The closed bud on a daffodil candlestick needs something to carry it out from the main stem, and the stem needs bracing low down. One part does both. Measure from the flat top of the collar at the stem's foot.

- Foot: it stands on that top, in the ring between the 5 mm stem and 6.8 mm radius, and is welded there and along the stem. The bracing is needed for at least 70 mm.
- Bud: its base is 14 mm out from the part's foot and 125 mm up, and its axis leans 47° from vertical. The base has a hole 3.1 mm across and 6 mm deep.
- Load: 3 N on the bud's tip, 25 mm beyond its base.
- It should curve like a growing stalk.
- Yearly quantity: 2,000.

The hole in the bud calls for 3 mm wire, and soft S235 bends and welds easily. The wire is cropped and bent once, in one plane, on a jig.

It runs straight up the stem for 94 mm, more than the bracing needs, then turns 47° on a 42 mm radius, which looks grown rather than folded. A straight of 7 mm follows: 6 mm fills the bud's hole and 1 mm shows, so the curve never enters the hole and the weld at the base can be reached.

The bud's tip is 58 mm from the top of the straight. With 3 N there, the wire sees 3 x 58 / 2.65 mm³ = 66 MPa, against a yield of 235 MPa. Both ends are plain cuts: the lower one stands on the collar, the upper one on the floor of the hole.

The model, in FreeCAD:

```python
"""Bud stalk."""

import math

import FreeCAD as App
import Part
from FreeCAD import Vector

WIRE_D = 3
BUD_GRIP = 6
BUD_STALK = dict(rise=94, bend=42, angle=47, run=BUD_GRIP + 1)


def stalk_path(size):
    rise, bend = size["rise"], size["bend"]

    def on_bend(angle):
        a = math.radians(angle)
        return Vector(bend * (1 - math.cos(a)), 0, rise + bend * math.sin(a))

    foot = Vector(0, 0, 0)
    bend_start = Vector(0, 0, rise)
    bend_end = on_bend(size["angle"])
    a = math.radians(size["angle"])
    tip = bend_end + Vector(size["run"] * math.sin(a), 0, size["run"] * math.cos(a))

    return Part.Wire([
        Part.LineSegment(foot, bend_start).toShape(),
        Part.Arc(bend_start, on_bend(size["angle"] / 2), bend_end).toShape(),
        Part.LineSegment(bend_end, tip).toShape(),
    ])


size = BUD_STALK

path = stalk_path(size)
profile = Part.Wire([Part.makeCircle(WIRE_D / 2)])
result = path.makePipeShell([profile], True, False)
Part.show(result)
```
